Behind a robot vacuum's bumper sit infrared wall sensors and dock receivers. We need the pane that they look through: clear to near infrared, dark to the eye, and part of the bumper's outer face, which hits furniture.

Heights are from the robot's flat underside, radii from its upright axis. The bumper's skin has a radius of 163.4 mm at height 24 and leans in by 0.6°. Its wall is 2.5 mm thick. The opening reaches 128.6 mm to each side of the middle and from 24.1 to 48.3 in height at the front, with 2.5 mm corners. It widens inward by 0.5° a side.

Fixed baffles behind the pane end at a radius of 155 mm, between heights 31.8 and 42. The bumper moves back 4 mm in a collision and must not touch them. We build 100,000 a year.

The pane must survive knocks and pass infrared, so I mould it in dark-tinted polycarbonate. It follows the bumper's skin and fills the opening with 0.15 mm of play all round, so the face runs on without a step.

A flange laps behind the bumper's wall by 2.3 to 2.9 mm, seen from the front. It stops the pane from coming out forward and gives the adhesive a hidden area. A blow pushes the pane inward, away from the wall, and there the flange is no stop: the adhesive alone holds the pane, in tension, so it must run all round the flange without a gap. The flange is 1.25 mm thick and starts 0.05 mm behind the 2.5 mm wall, so the pane is 3.8 mm thick in all.

That thickness is close to the limit. At height 42 the skin's radius is 163.2 mm, the inner face lies at 159.4 mm, and after 4 mm of travel 0.4 mm remains to the baffles.

The pane goes in from behind. It draws from its mould toward the front, and the gate sits on the hidden flange, where its mark does not show.

CAD program (build123d, mm):

```python
"""Window."""

import math
from functools import cache
from build123d import *

CASING = 2.5  # the bumper's wall
DRAFT = 0.6  # degrees
SLOPE = math.tan(math.radians(DRAFT))
BODY_R = 163.3
BUMPER_Z = 11.2
LIP_Z = 66.2
WINDOW_X, WINDOW_Z = 128.5, (24, 48.4)
WINDOW_T, WINDOW_LAP = 3.8, (21.2, 51.2)
FROM_FRONT = Plane.XZ  # sketch in x and z; its depth runs toward -y


def outline(points, r=0):
    """A polygon with corners of radius r; a third number gives a corner a radius of its own."""
    with BuildSketch() as sketch:
        Polygon(*[p[:2] for p in points], align=None)
        for p in points:
            if radius := (p[2] if len(p) > 2 else r):
                fillet(sketch.vertices().sort_by_distance((p[0], p[1], 0))[0], radius)
    return sketch.face()


def rect(x0, x1, y0, y1, r=0):
    return outline([(x0, y0), (x1, y0), (x1, y1), (x0, y1)], r)


def prism(face, z0, z1, draft=DRAFT, on=Plane.XY):
    """A sketch extruded from z0 to z1, narrowing by the draft."""
    solid = Solid.extrude(face, (0, 0, abs(z1 - z0)))
    if draft:
        solid = solid.draft([f for f in solid.faces() if abs(f.normal_at().Z) < 0.5], Plane.XY, draft)
    return on.offset(z0).location * (solid if z1 > z0 else solid.mirror(Plane.XY))


def turned(profile, at=(0, 0), arc=360, start=0):
    """A profile of (radius, height) revolved about an upright axis."""
    return Pos(at[0], at[1]) * Rot(0, 0, start) * Solid.revolve(Plane.XZ * outline(profile), arc, Axis.Z)


def shoulder(inset, foot, top):
    """The side of the body from its foot up to the top, lying inset within the skin."""
    return [*[(BODY_R + 0.2 - inset - (z - BUMPER_Z) * SLOPE, z) for z in (foot, 52)], (BODY_R - 1.2 - inset, top - inset, 6 - inset)]


def drum(inset, foot, top):
    return turned([(0, foot), *shoulder(inset, foot, top), (0, top - inset)], start=90)


def window_tool(margin, reach=175):
    """The window's opening, which widens toward the inside."""
    return prism(rect(-WINDOW_X - 0.3 - margin, WINDOW_X + 0.3 + margin, WINDOW_Z[0] - 0.6 - margin, WINDOW_Z[1] + 0.6 + margin, 2.5), 80, reach, 0.5, FROM_FRONT)


@cache
def make_window():
    with BuildPart() as window:
        add((drum(0, BUMPER_Z, LIP_Z) - drum(CASING + 0.6, BUMPER_Z - 1, LIP_Z)) & window_tool(-0.15))
        add((drum(CASING + 0.05, BUMPER_Z, LIP_Z) - drum(WINDOW_T, BUMPER_Z - 1, LIP_Z)) & prism(rect(-WINDOW_X - 2.5, WINDOW_X + 2.5, *WINDOW_LAP, 3), 80, 175, 0, FROM_FRONT))  # flange behind the bumper's wall
    return window.part


result = make_window()
```
